Two 200 W servos in a robot's forearm each drive a toothed belt toward the wrist. They sit on opposite sides and face opposite ways. This part fixes one motor and lets its belt be fitted and tightened.

Datum: the motor's shaft in its nominal place, x toward the wrist, y up.

- Motor: 60 mm square, 7 mm flange, pilot 50 mm, four holes for M5 on a 70 mm circle at 45°. Mass 1.3 kg.
- Forearm: a flat seat with a window from x = −34 to 39 and y = −32 to 32. M4 threads at (−14, −39), (20, −39) and (46, 0).
- The seat's recess is 14 mm deep. The belt pulley starts 12 mm above the seat.
- The motor must slide 8 mm toward the wrist and 3 mm back.
- Belt pull up to about 200 N.
- 2,000 a year.

Sliding is the main job, so three slots, 4.5 mm wide with 11 mm of travel, run along the forearm. The motor goes forward to take the endless belt and back to tension it.

Three M4 screws at about 2.5 kN and a friction of 0.12 hold 900 N, against 200 N of belt pull. No tensioning screw is needed to hold the setting.

The outline follows the three slots and the motor's upper screws. The plate rests on the seat below the window and on its wrist side. I cut it by laser from 5 mm S235. Steel of that thickness gives the motor's M5 screws 5 mm of thread.

The threads and the 50.2 mm pilot hole go right through. Either face can therefore meet a motor, and one plate serves both sides. It is tumbled and zinc plated.

The model, in OpenSCAD:

```openscad
// Wrist motor plate.

$fn = 96;
eps = 0.01;

M4_CLEARANCE = 4.5;
MOTOR_PILOT = 50;
MOTOR_PCD = 70;
MOTOR_BOLT = 5;

PLATE_T = 5;
WRIST_TRAVEL = [8, 3];  // how far a motor slides from its place, to slacken and to tighten its belt
WRIST_PLATE_SLOTS = [[-14, -39], [20, -39], [46, 0]];  // forward and up from the motor's shaft
WRIST_PLATE = [[-24, -38, 7], [26, -38, 7], [49, 0, 7], [23, 23, 8], [-23, 23, 8]];  // x, y, corner radius
PLATE_PILOT = MOTOR_PILOT + 0.2;

module outline(circles) {
    hull()
        for (c = circles)
            translate([c[0], c[1]]) circle(r = c[2]);
}

module wrist_slot(at) {
    outline([
        [at[0] - WRIST_TRAVEL[0], at[1], M4_CLEARANCE / 2],
        [at[0] + WRIST_TRAVEL[1], at[1], M4_CLEARANCE / 2]
    ]);
}

module plate() {
    difference() {
        linear_extrude(PLATE_T) outline(WRIST_PLATE);

        translate([0, 0, -eps]) linear_extrude(PLATE_T + 2 * eps) {
            for (at = WRIST_PLATE_SLOTS) wrist_slot(at);

            circle(d = PLATE_PILOT, $fn = 192);

            for (angle = [45 : 90 : 315])
                rotate(angle) translate([MOTOR_PCD / 2, 0]) circle(d = MOTOR_BOLT);
        }
    }
}

plate();
```
